The position indicator of a valve's switch box must be seen from around it, yet stay dry and clean.
- Job: a see-through cover over the indicator's fixed mask, which is a ball shape of 31.5 mm radius centred 3.7 mm below the mounting face.
- Mounting face: flat, 73 mm across, with an O-ring of 1.5 mm cord in a groove 1.1 mm deep, between radii of 32.1 and 34.4 mm.
- Fixing points: four M4 threads, 6.5 mm deep, at 26.5 mm to each side of the centre both ways. Each is in a round lug 12 mm across, which is flush with the mounting face and juts out past its edge. The screws are M4 × 8 with pan heads 8 mm across.
- Surroundings: dust, hosing to IP65, 0 to 50 °C, and the odd knock from a tool.
- Output: 3,000 a year.

Knocks rule out glass and brittle clear plastics, so this is polycarbonate, injection moulded in one piece.

The shell follows the mask: 31.7 inside radius, which clears it by 0.2, and 33.7 outside, for an even 2 mm wall. It rises 30 mm above the face.

Round its foot runs a flange 73 across and 3 thick. Its flat underside starts at a radius of 31.5, so it covers the whole groove and squeezes the cord by 0.4, or 27%. The screws stand 37.5 from the centre, outside the O-ring, so their holes need no seals of their own.

At 3 mm of flange an M4 × 8 screw gets 5 mm of thread. Round each hole a boss 12 across and 8 high takes the head in an 8.4 recess, which sinks it out of the way and stiffens the flange where it is pulled down. Draft on flange, bosses and recesses lets the part leave a plain two-part mould.

The part in FreeCAD (millimetres):

```python
"""Dome."""

from math import asin, degrees, radians, tan

import FreeCAD as App
import Part
from FreeCAD import Vector

COVER_R = 36.5
DOME_SCREWS = [(x, y) for x in (-26.5, 26.5) for y in (-26.5, 26.5)]
GLASS_R = 33.7
GLASS_SINK = 3.7
GLASS_FLANGE = 3
GLASS_LUG_H = 8


def rod(d, z0, z1, at=((0, 0),), draft=0):
    """Feature: round bosses from z0 to z1, narrowing by the draft."""
    h = z1 - z0
    if draft:
        return [Part.makeCone(d / 2, d / 2 - h * tan(radians(draft)), h, Vector(x, y, z0)) for x, y in at]
    return [Part.makeCylinder(d / 2, h, Vector(x, y, z0)) for x, y in at]


def bulb(r):
    """Feature: what lies above z = 0 of a sphere about the dome's centre."""
    return Part.makeSphere(r, Vector(0, 0, -GLASS_SINK), Vector(0, 0, 1), degrees(asin(GLASS_SINK / r)), 90, 360)


DOME_ROOM = GLASS_R - 2

p = bulb(GLASS_R)
p = p.multiFuse(
    rod(2 * COVER_R, 0, GLASS_FLANGE, draft=2)
    + rod(12, 0, GLASS_LUG_H, DOME_SCREWS, draft=1.5)
).removeSplitter()
p = p.cut(bulb(DOME_ROOM))
p = p.cut(rod(8.4, GLASS_FLANGE, GLASS_LUG_H, DOME_SCREWS, draft=-1.5))
p = p.cut(rod(4.5, 0, GLASS_FLANGE, DOME_SCREWS))

result = p.removeSplitter()
Part.show(result)
```
